A robot's tray tips about the axis of a servo, and this part joins the two. From the pivot axis at the servo's middle, with y to the rear, the servo's body spans x = ±13.5 and y = ±6 and ends 6 mm above the axis; its drive horn is an 8.8 mm square plate from x = −17 to −19 on a 5 mm neck, held by a 2 × 6.5 mm screw along the axis, and on the other side a fixed screw head of 3.8 mm from x = 13.7 to 15.7 serves as pivot. The tray's underside lies 6 mm above the axis and takes M4 × 22 screws with nuts at x = ±8, y = 12, a fixed plate behind the servo reaches back to y = 8 and up to 4 mm below the axis, the servo can swing 180° and push with 0.147 N m, and 50,000 are made a year.

The swing sets the shape. The servo's corner passes at √(6² + 6²) = 8.5 mm from the axis at most, so the bridge behind it starts at 8.6 mm. That also leaves 0.6 mm to the fixed plate. The nuts under the bridge come closer: a 7 mm nut has 0.5 mm to spare with a flat toward the plate, but its corner can reach 12 − 4.04 = 7.96 mm and strike it. So a spanner holds each nut with a flat toward the plate while its screw is tightened.

The driven arm is 7 mm thick because it swallows the horn. A square pocket with a slot for the neck is open below, so the yoke drops over the horn, and the pocket's walls take the torque. The screw only keeps it on. The other arm carries its share of the weight but no torque: 2 mm thick, with a 4 mm hole that turns on the screw head.

ABS is moulded here with 0.6° of draft. Pockets from below lighten the bridge and the thick arm, under a 1.8 mm roof.

Round both M4 holes the bridge stays solid. Nuts tightened to 0.2 N m pull with about 250 N, which puts roughly 11 MPa on the plastic.

The model, in CadQuery:

```python
"""Yoke."""

import math
import cadquery as cq

GRID = 8
FINE_DRAFT = 0.6
SHUT_OFF = 3  # the lean of a window's sides, where one half of the mould shuts on the other
SIDES = (1, -1)
HORN_X, HORN_THICK, HORN_SIDE, HORN_NECK = -17, 2, 8.8, 5
YOKE_HALF, YOKE_THIN, YOKE_THICK, YOKE_BRIDGE, YOKE_HOLE_Y = 6, (13.8, 15.8), (-21.3, -14.3), (8.6, 15.6), 12
TAP_CLEAR = 2.3


def lean(height, draft):
    return abs(height) * math.tan(math.radians(draft))


def profile(corners):
    """A closed outline through (x, y) or (x, y, radius)."""
    points = [c[:2] for c in corners]
    sketch = cq.Sketch().polygon(points + points[:1])
    for x, y, radius in (c for c in corners if len(c) > 2):
        sketch = sketch.vertices(cq.selectors.NearestToPointSelector((x, y, 0))).fillet(radius).reset()
    return sketch


def oblong(x0, x1, y0, y1, radius):
    return profile([(x0, y0, radius), (x1, y0, radius), (x1, y1, radius), (x0, y1, radius)])


YOKE_HOLES = [(s * GRID, YOKE_HOLE_Y) for s in SIDES]


def yoke_pockets():
    return [oblong(-4.4, 4.4, 10.2, 14, 0.6), oblong(11.6, 14.2, 10.2, 14, 0.6),
            profile([(-11.6, 10.2, 0.5), (-11.6, 14, 0.5), (-15.8, 14, 0.8), (-19.7, 8, 0.8), (-19.7, 6.2, 0.5), (-15.9, 6.2, 0.5), (-15.9, 8.8, 0.6), (-14.5, 10.2, 0.6)])]


def yoke_outline():
    return profile([(YOKE_THIN[0], -YOKE_HALF, 0.5), (YOKE_THIN[1], -YOKE_HALF, 0.8), (YOKE_THIN[1], YOKE_BRIDGE[1], 1), (-16.6, YOKE_BRIDGE[1], 1.5),
                    (YOKE_THICK[0], 8.4, 1.5), (YOKE_THICK[0], -YOKE_HALF, 1), (YOKE_THICK[1], -YOKE_HALF, 0.6), (YOKE_THICK[1], YOKE_BRIDGE[0], 0.4),
                    (YOKE_THIN[0], YOKE_BRIDGE[0], 0.4)])


def yoke_neck():
    """In (y, z): the slot that goes down over the horn's neck."""
    half = HORN_NECK / 2 + 0.1
    foot = half + lean(YOKE_HALF + half, SHUT_OFF)
    return profile([(foot, -YOKE_HALF), (half, half, HORN_NECK / 2), (-half, half, HORN_NECK / 2), (-foot, -YOKE_HALF)])


base = cq.Workplane("XY", origin=(0, 0, -YOKE_HALF))

yoke = base.placeSketch(yoke_outline()).extrude(2 * YOKE_HALF, taper=FINE_DRAFT)
for pocket in yoke_pockets():
    yoke = yoke.cut(base.placeSketch(pocket).extrude(2 * YOKE_HALF - 1.8, taper=FINE_DRAFT))

horn_depth = YOKE_HALF + HORN_SIDE / 2
flare = 2 * lean(horn_depth, FINE_DRAFT)
yoke = yoke.cut(
    base.pushPoints([(HORN_X - HORN_THICK / 2 + 0.03, 0)])
    .rect(HORN_THICK + flare + 0.06, HORN_SIDE + flare + 0.04)
    .extrude(horn_depth, taper=FINE_DRAFT)
)
yoke = yoke.cut(
    cq.Workplane("YZ", origin=(HORN_X - 0.5, 0, 0))
    .placeSketch(yoke_neck())
    .extrude(YOKE_THICK[1] - HORN_X + 1)
)
yoke = yoke.cut(base.pushPoints(YOKE_HOLES).circle(4.4 / 2).extrude(2 * YOKE_HALF, taper=FINE_DRAFT))
yoke = yoke.cut(
    cq.Workplane("YZ", origin=(YOKE_THIN[0] - 1, 0, 0))
    .circle(4 / 2)
    .extrude(YOKE_THIN[1] - YOKE_THIN[0] + 2)
)
yoke = yoke.cut(
    cq.Workplane("YZ", origin=(YOKE_THICK[0] - 1, 0, 0))
    .circle(TAP_CLEAR / 2)
    .extrude(HORN_X - YOKE_THICK[0])
)  # for the horn's screw

result = yoke
```
